Inside a floor-cleaning robot, two water tanks of up to 185 N each need a floor to stand on; 200 are needed a year. Measured from the machine's centre line (x) and drive axle (y, aft), the tanks stand at x ±112, centred on y −55, and a 70 mm sump under each passes down at y 36. Two rails with M4 nuts at (±207, −259) and (±207, 110) carry the part, inside posts whose inner faces are at x ±224.3; a cross beam supports it at y −58. An electrics panel is screwed down at (±170, −240) with M4. Cover blocks are screwed on at (±266, −152) and (±271.5, −107), and need about 1 mm of adjustment. The charging dock's push arrives at the front edge, y −268, through forks with a 2.4 mm gap. Splashes occur.

The forks allow little more than 2 mm of thickness, so I use flat 1.9 mm galvanised sheet, laser-cut. Spanning the 385 mm between the rails alone, it would sag about 6 mm under both full tanks. The cross beam lies almost under their centres and takes most of that weight, so no flanges are needed.

The plate is 446.6 mm wide, 1 mm clear of the posts on each side. Only between y −172 and −82 do wings reach out to x ±279, to meet the cover blocks ahead of the front posts. Their holes are 6.5 mm, which lets M4 screws shift by just over 1 mm.

The sump holes are 71.2 mm: close enough to locate the tanks, with 1.2 mm for scatter in the mouldings. The electrics panel's two holes are drilled to 5.4 mm for clinch nuts, because nobody can hold a loose nut under the shelf.

The model, in CadQuery:

```python
"""Shelf."""

import math
import cadquery as cq

SIDES = (-1, 1)
LIGHT = 1.9
TUBE = 25.4
CLEAR = {3: 3.4, 4: 4.5, 5: 5.5, 6: 6.6, 8: 9}
CLINCH = {3: 4.2, 4: 5.4, 5: 6.4, 8: 10.5}  # holes for self-clinching nuts
WALL = 3
LEAN = 2
RAKE = math.tan(math.radians(LEAN))
SKIRT_Z = 109
HALF_WIDTH = 301  # at the skirt's lower edge
PANEL_GAP = 3
BLOCK, BLOCK_REACH = (31, 20, 16), 22  # bonded fixing blocks, and their insert's distance from the wall
COVER_HOLE = 6.5
RAIL_X = 237
RAIL_IN = RAIL_X - TUBE / 2
SHELF_Z, SHELF_FRONT, SHELF_REAR, SHELF_WING = 400, -268, 122, (279, -172, -82)
SHELF_TOP = SHELF_Z + LIGHT
SHELF_SCREWS = [(s * 207, y) for s in SIDES for y in (-259, 110)]
TANK_X = 112
SUMP_Y = 36
SUMP_D = 70
SUMP_PLAY = 1.2
PANEL_FEET = [(-170, -240), (170, -240)]


def half_width(z):
    return HALF_WIDTH - RAKE * (z - SKIRT_Z)


def wall_block(wall, along, z, hanging, inset=WALL):
    """The insert's place in a fixing block on a side wall (-1 or 1) that hangs under, or stands on, the face at z."""
    top = z if hanging else z + BLOCK[2]
    middle = top - BLOCK[2] / 2
    back = inset + BLOCK_REACH
    return (wall * (half_width(middle) - back), along)


PANEL_BLOCKS = [wall_block(s, -107, SHELF_TOP, False, -PANEL_GAP) for s in SIDES]
SCREWED_BLOCKS = [*[wall_block(s, -152, SHELF_Z, True) for s in SIDES], *PANEL_BLOCKS]

wing, wing_front, wing_rear = SHELF_WING
half = RAIL_IN - 1

shelf = (
    cq.Workplane("XY", origin=(0, SHELF_FRONT, 0))
    .box(2 * half, SHELF_REAR - SHELF_FRONT, LIGHT, centered=(True, False, False))
    .union(
        cq.Workplane("XY", origin=(0, wing_front, 0))
        .box(2 * wing, wing_rear - wing_front, LIGHT, centered=(True, False, False))
    )
)

# the wings' outer corners and front roots
shelf = (
    shelf.edges("|Z")
    .filter(lambda e: abs(e.Center().x) > half + 1 or abs(e.Center().y - wing_front) < 1)
    .fillet(8)
)
# the shelf's own corners and the wings' rear roots
shelf = (
    shelf.edges("|Z")
    .filter(
        lambda e: abs(e.Center().x) < half + 1
        and (e.Center().y < SHELF_FRONT + 1 or e.Center().y > wing_rear - 1)
    )
    .fillet(4)
)

shelf = (
    shelf.faces(">Z").workplane(origin=(0, 0, 0))
    .pushPoints(SHELF_SCREWS).hole(CLEAR[4])
    .pushPoints(SCREWED_BLOCKS).hole(COVER_HOLE)
    .pushPoints(PANEL_FEET).hole(CLINCH[4])
    .pushPoints([(s * TANK_X, SUMP_Y) for s in SIDES]).hole(SUMP_D + SUMP_PLAY)
)

result = shelf
```
